This piece joins the front of a spreader's hopper ring to the frame. Take the midpoint between its two M10 bolts as datum: the bolts are 260 mm apart, level, through vertical tabs behind it. The ring's underside is 33 mm above them. In front, two upright 8 mm steel cheeks of the frame end against the piece, their outer faces 34 mm either side of the middle, from 16 to 89 mm below the bolts. Braking can put 2.6 kN fore and aft through the two bolts. The piece also stows a flat key, hung by an M6 wing screw: 90 mm across its grip, 80 mm long below the screw, with a 6.6 mm hole 30 mm beside it. Outdoors; 800 a year.

Braking bends the plate the weak way. Each bolt carries 1.3 kN, 96 mm outside the nearest cheek: 125 N m on a section 107 mm deep. At 8 mm thick that is 109 MPa; 5 mm would reach about 280 MPa. I use 8 mm S355, laser-cut, welded to the cheeks and powder coated.

The outline tapers from 304 mm wide at the bolts to 90 mm at the foot, so it is deepest where the cheeks hold it. It stops 22 mm above the bolts, clear of the ring.

The key's M6 thread lies 87 mm from the middle and 33 mm below the bolts. There the grip clears the cheek by 8 mm and passes under the bolt's nut. A 6 mm hole 30 mm beside the thread takes a spring pin, which keeps the key from turning. The coating is masked at thread and pin hole.

The model, in FreeCAD:

```python
"""Head plate, drawn lying flat: +X is up and +Z forward. The origin is midway between the M10 bolts, on the face against the tabs."""

import FreeCAD as App
import Part
from FreeCAD import Vector

LUG_T = 8
HEAD_BOLT_Y = 130
KEY_AT, KEY_PIN_Y = (-33, 87), 30  # where the width key hangs on the head plate; a pin beside its screw keeps it from turning
KEY_PIN_AT = (KEY_AT[0], KEY_AT[1] - KEY_PIN_Y)
M10_HOLE = 11
PIN_D = 6


def both_sides(corners):
    """Corners at +y, followed by their mirror images."""
    return corners + [(x, -y) for x, y in corners[::-1]]


corners = both_sides([(-85, 45), (-12, HEAD_BOLT_Y + 22), (22, HEAD_BOLT_Y + 22)])
outline = Part.makePolygon([Vector(x, y, 0) for x, y in corners + corners[:1]])
plate = Part.Face(outline).extrude(Vector(0, 0, LUG_T))
plate = plate.makeFillet(8, [e for e in plate.Edges if e.BoundBox.ZLength > LUG_T / 2])

holes = [
    Part.makeCylinder(d / 2, LUG_T, Vector(x, y, 0))
    for (x, y), d in [
        ((0, -HEAD_BOLT_Y), M10_HOLE),
        ((0, HEAD_BOLT_Y), M10_HOLE),
        (KEY_AT, 6),
        (KEY_PIN_AT, PIN_D),
    ]
]

result = plate.cut(holes)
Part.show(result)
```
